This piece closes the bottom of a pool ladder's deck anchor, a PA6-GF30 shell cast into concrete. It goes on last and has to keep wet concrete out for good.

Zero is the shell's lower face, on its bore axis. The shell's outline there is a 52 mm circle merged with a housing. The housing's back is 53.8 mm from the axis and 23 mm wide, with 8 mm corners, and its sides open 15° each toward the bore. A recess 3 mm deep follows this outline 2.5 mm inside it. Opposite the housing, a groove for an earth contact, 10.4 mm wide, runs down the bore and out through the recess's edge; its flat bed is 24 mm from the axis.

A 43 mm steel tube with a 1.2 mm wall stands upright at 3 mm above zero, 0.5 mm off the axis away from the housing, and brings 750 N. A loose wedge in the housing must also come to rest at that height. The site's drain tube, 10 mm outside, comes up on the axis. No water may stay to freeze. There is 20 mm of room below zero. Make 20,000 a year.

The base is moulded in the same PA6-GF30 as the shell, so the two can be welded by ultrasound, which seals the joint without glue or screws.

A spigot 3 mm high fills the recess's edge, groove included, and locates the base. Over its lower 1.5 mm it is 0.25 mm too large; this overlap melts and makes the weld. At the groove the spigot has a key, 10.4 mm wide, 3 mm high and out to a flat face 24 mm from the axis, with the same 0.25 mm overlap over its lower 1.5 mm. A plain round spigot's overlap would stop 0.25 to 0.8 mm short of the groove's bed, over a width of 10.4 mm, so cement water could seep in and water could stand in the gap. The spigot's wall is 3.5 mm wide, so its inner edge lies under the tube. The tube stands on roughly 70% of its rim: 750 N over 110 mm² is about 7 MPa. The freed wedge rests on the same wall, at the height asked.

Inside the spigot the floor is flat and 3 mm thick, with a 10 mm hole on the axis for the drain tube. Set flush, the tube takes water from bore and housing alike. Outside, the floor runs 5.5 mm past the shell's outline as a rim, which keys into the concrete against lifting.

The part in CadQuery (millimetres):

```python
"""Socket base. The socket's floor, with its drain; the rail, and the freed wedge, stand on its spigot.

Here z = 0 is the top of the socket (the shell), 76 mm above the brief's zero.
"""

from math import radians, tan
import cadquery as cq

SOCKET_D, SOCKET_H = 52, 76  # the shell's diameter and height
HOUSING_W, HOUSING_Y, HOUSING_L, HOUSING_R = 23, 44.5, 48, 8  # width at its back
SLOPE, SPREAD = 7, 15  # degrees: the back leans out downward, the sides open toward the bore
RIB_OUT = 5.5
BASE_T = 3
BASE_DRAIN_D = 10  # takes the site's drain tube, which leads to the gravel under the slab
SPIGOT_H, SPIGOT_IN, SPIGOT_T = 3, 2.5, 3.5
SHEAR, SHEAR_H = 0.25, 1.5  # the spigot's root is so much too large, and melts in the ultrasonic weld
GROOVE_W, GROOVE_Y = 10.4, 24  # the shell's groove for the earth contact: width, and its bed from the axis
DRAFT = 0.6
RUN, TAPER = tan(radians(SLOPE)), tan(radians(DRAFT))


def flared(width, back, length, radius, crown):
    """The housing's plan: so wide at its back, and wider toward the bore."""
    front = width / 2 + length * tan(radians(SPREAD))
    points = [
        (-front, back - length),
        (front, back - length),
        (width / 2, back),
        (0, back + crown),
        (-width / 2, back),
        (-front, back - length),
    ]
    return cq.Sketch().polygon(points).vertices(">>Y[-2]").fillet(radius).reset()


def housing_plan(depth, out=0):
    """Widened by out; the back is crowned for draft."""
    width, crown = HOUSING_W + 2 * out * tan(radians(45 - SPREAD / 2)), HOUSING_W * TAPER
    return flared(width, HOUSING_Y + depth * RUN + out - crown, HOUSING_L + out, HOUSING_R + out, crown)


def socket_outline(depth, out):
    return housing_plan(depth, out).circle(SOCKET_D / 2 + out).clean()


def spigot_outline(out=0):
    """The recess's edge, with a key that fills the groove, so that the weld closes there too."""
    length = GROOVE_Y + out
    return socket_outline(SOCKET_H, out - SPIGOT_IN).push([(0, -length / 2)]).rect(GROOVE_W + 2 * out, length).clean()


floor = cq.Workplane("XY", origin=(0, 0, -SOCKET_H))

result = (
    floor.placeSketch(spigot_outline()).extrude(SPIGOT_H)
    .union(floor.placeSketch(spigot_outline(SHEAR)).extrude(SHEAR_H))
    .cut(floor.placeSketch(socket_outline(SOCKET_H, -SPIGOT_IN - SPIGOT_T)).extrude(SPIGOT_H))
    .union(floor.placeSketch(socket_outline(SOCKET_H, RIB_OUT)).extrude(-BASE_T))
    .pushPoints([(0, 0)])
    .hole(BASE_DRAIN_D)
)
```
